At the foot of a reactor's exhaust line, this flange lets the factory's pump pipe be clamped on and taken off by hand. Above, it joins a 50 × 2 mm tube of stainless steel 304 that ends 140 mm over the floor, pointing down; below, it meets a standard KF50 joint, with an outside of 75 mm, a back flank of 15° for the clamp, and a recess 52.2 mm across and 2.5 mm deep for the centring ring. It sees silane and fluorine residues at pressures down to 1 Pa, and 240 are needed a year.

The KF50 joint fixes the face and the tube fixes the bore, which leaves me the material, the process and the length.

I use 304 like the tube, so the two weld without a filler of another alloy, and turn the flange from bar. Everything on it is round about one axis, and 240 a year don't call for a forging die. It is then passivated.

- **Neck:** 50 outside and 46 inside, the same section as the tube. The butt weld melts two equal walls, and no step stands in the gas.
- **Length:** 20 overall. About 13.7 of plain neck lies between the weld and the clamp's flank, so the weld's heat doesn't warp the flank or the sealing face.
- **Rim:** 3 thick at the edge, with the 15° flank behind it. The clamp's wedge turns its squeeze into a pull along the axis.
- **Recess:** between 52.2 and the 46 bore a ledge of 3.1 is left, on which the centring ring sits.

The model, in build123d:

```python
"""Foreline flange, drawn upside down: its sealing face lies in z = 0 and looks up, and its weld end is at z = -20."""

import math
from build123d import *

def sin(angle):
    return math.sin(math.radians(angle))


def cos(angle):
    return math.cos(math.radians(angle))


LINE_WALL = 2
KF_LENGTH = 20
FORELINE_D = 50


def outline(points):
    """A face from corners (u, v), or (u, v, radius) where the corner is round."""
    corners, runs = [Vector(*p[:2]) for p in points], []
    for k, point in enumerate(points):
        here = corners[k]
        back, ahead = (corners[k - 1] - here).normalized(), (corners[(k + 1) % len(points)] - here).normalized()
        radius, half = point[2] if len(point) > 2 else 0, back.get_angle(ahead) / 2
        reach = radius * cos(half) / sin(half)
        runs.append([here + back * reach, here + (back + ahead).normalized() * (radius / sin(half) - radius), here + ahead * reach] if radius else [here])
    edges = []
    for before, run in zip(runs[-1:] + runs, runs):
        if (run[0] - before[-1]).length > 1e-6:
            edges.append(Edge.make_line(before[-1], run[0]))
        if len(run) > 1:
            edges.append(Edge.make_three_point_arc(*run))
    return Face(Wire(edges))


def turned(points, mode=Mode.ADD):
    """An outline of (radius, z), revolved about z."""
    with BuildSketch(Plane.XZ, mode=Mode.PRIVATE) as sketch:
        add(outline(points))
    revolve(sketch.sketch, Axis.Z, mode=mode)


def kf_section(outside, recess, tube):
    """A KF weld flange: its outside from the weld end to the face, and its inside back again."""
    r = tube / 2
    return ([(r, -KF_LENGTH), (r, -3 - (outside / 2 - r) * sin(15) / cos(15)), (outside / 2, -3), (outside / 2, 0)],
            [(recess / 2, 0), (recess / 2, -2.5), (r - LINE_WALL, -2.5), (r - LINE_WALL, -KF_LENGTH)])


outside = 75
recess = 52.2
tube = FORELINE_D

with BuildPart() as flange:
    turned(sum(kf_section(outside, recess, tube), []))

result = flange.part
```
